One pinion serves two places in a servo's gear train, each time turned by a wheel fixed to it and driving the next wheel.
- Datum: pin axis; z = 0 at the pinion's lower end.
- Pin: 0.99 mm, hardened and fixed.
- Faces that limit it endways: about 3.6 mm apart in both places.
- Wheel that turns it: 2.00 mm bore with ten inward keys to 1.8 mm, shaped for the gaps of module 0.2 teeth; its upper face lies at z = 1.1 mm.
- Wheel that it drives: 38 teeth, module 0.2, 20 degrees, shifted in 0.4 modules, 4.8 mm away; teeth at z = 2.3 to 3.1 mm in one place and 2.6 to 3.4 mm in the other.
- Worst load: 32 mN m at stall, in the place that turns at up to 1,950 rpm when running free; the other place turns at up to 7,400 rpm, with less load.
- Greased, in a closed case.
- Needed: 20,000 a year.

The 4.8 mm centre distance and the 38-tooth wheel call for 10 teeth. So few would be undercut, so they are shifted out by 0.4 modules, close to the 0.41 that avoids it. The root is then 1.66 mm, which leaves a 0.33 mm wall over the 1.0 mm bore.

At stall the teeth carry 0.032 / 0.001 = 32 N, so the pinion is case-hardened 16MnCr5. It is moulded with its teeth, because 20,000 a year pay for the tool, then reamed.

The lower 1.1 mm of the teeth is ground to 2.01 mm. This stub centres the wheel by a 0.01 mm press, its gaps take the keys, and the full teeth above it form the stop. The press closes the pinion's bore by about 0.005 mm, half of its play on the pin, so the bore is lapped back to 1.00 mm once the wheel is on. Full teeth run to z = 3.4 mm and cover both driven wheels. The last 0.1 mm is a plain land of 1.56 mm, which keeps the tooth ends off the face it runs on. At 3.5 mm long, the pinion has 0.1 mm of end play.

The model, in CadQuery:

```python
"""Small pinion."""

import cadquery as cq
from math import atan, cos, hypot, pi, radians, sin, sqrt, tan

PRESSURE_ANGLE, ROOT_FILLET, TOPPED = 20, 0.3, 0.95  # fillet and addendum in modules
MODULE, TEETH, SHIFT = 0.2, 10, 0.4

tip_d = MODULE * (TEETH + 2 * TOPPED + 2 * SHIFT)
root_d = MODULE * (TEETH - 2.5 + 2 * SHIFT)

PRESS = 0.01
PIN_BORE = 1
PIN_END = 0.1
SMALL_L = 3.5
STUB_L, STUB_SEAT = 1.1, 2  # seat: the wheel's bore on the stub
LAND_H, LAND_IN = 0.1, 0.1  # a plain land inside the root circle keeps a pinion's teeth off the face that it runs on


def polar(r, angle):
    return r * cos(angle), r * sin(angle)


def toothed():
    """The outline of a spur gear, with a tooth on +x."""
    # each flank is two arcs that keep within 0.001 of the involute
    alpha, pitch = radians(PRESSURE_ANGLE), MODULE * TEETH / 2
    base, root, top = pitch * cos(alpha), root_d / 2, tip_d / 2
    thickness = MODULE * (pi / 2 + 2 * SHIFT * tan(alpha))
    last = sqrt((top / base) ** 2 - 1)
    rolls = [last * k / 4 for k in range(5)]
    flank = [(base * hypot(1, roll), thickness / (2 * pitch) + tan(alpha) - alpha - roll + atan(roll)) for roll in rolls]
    foot, step = flank[0][1], 2 * pi / TEETH

    outline = cq.Workplane("XY").moveTo(*polar(root, -foot))
    for k in range(TEETH):
        turn = k * step
        up = [polar(r, turn - half) for r, half in flank]
        down = [polar(r, turn + half) for r, half in reversed(flank)]
        outline = (
            outline.lineTo(*up[0])
            .threePointArc(up[1], up[2])
            .threePointArc(up[3], up[4])
            .threePointArc(polar(top, turn), down[0])
            .threePointArc(down[1], down[2])
            .threePointArc(down[3], down[4])
            .lineTo(*polar(root, turn + foot))
            .threePointArc(polar(root, turn + step / 2), polar(root, turn + step - foot))
        )
    return outline.close()


teeth = (
    toothed()
    .extrude(SMALL_L - LAND_H)
    .edges("|Z")
    .filter(lambda e: hypot(e.Center().x, e.Center().y) < root_d / 2 + 0.001)
    .fillet(ROOT_FILLET * MODULE)
)
core = cq.Workplane("XY").circle((root_d - LAND_IN) / 2).extrude(SMALL_L)

# the teeth are turned down to a stub for the wheel
r, out = (STUB_SEAT + PRESS) / 2, tip_d
turned = (
    cq.Workplane("XZ")
    .polyline([(r - PIN_END, 0), (out, 0), (out, STUB_L), (r, STUB_L), (r, PIN_END)])
    .close()
    .revolve(360, (0, 0, 0), (0, 1, 0))
)
bore = cq.Workplane("XY").circle(PIN_BORE / 2).extrude(SMALL_L)

# the bore has a 90 degree lead-in at each end
result = (
    teeth.union(core)
    .cut(turned)
    .cut(bore)
    .edges("%CIRCLE")
    .filter(lambda e: abs(e.radius() - PIN_BORE / 2) < 1e-6)
    .chamfer(PIN_END)
)
```
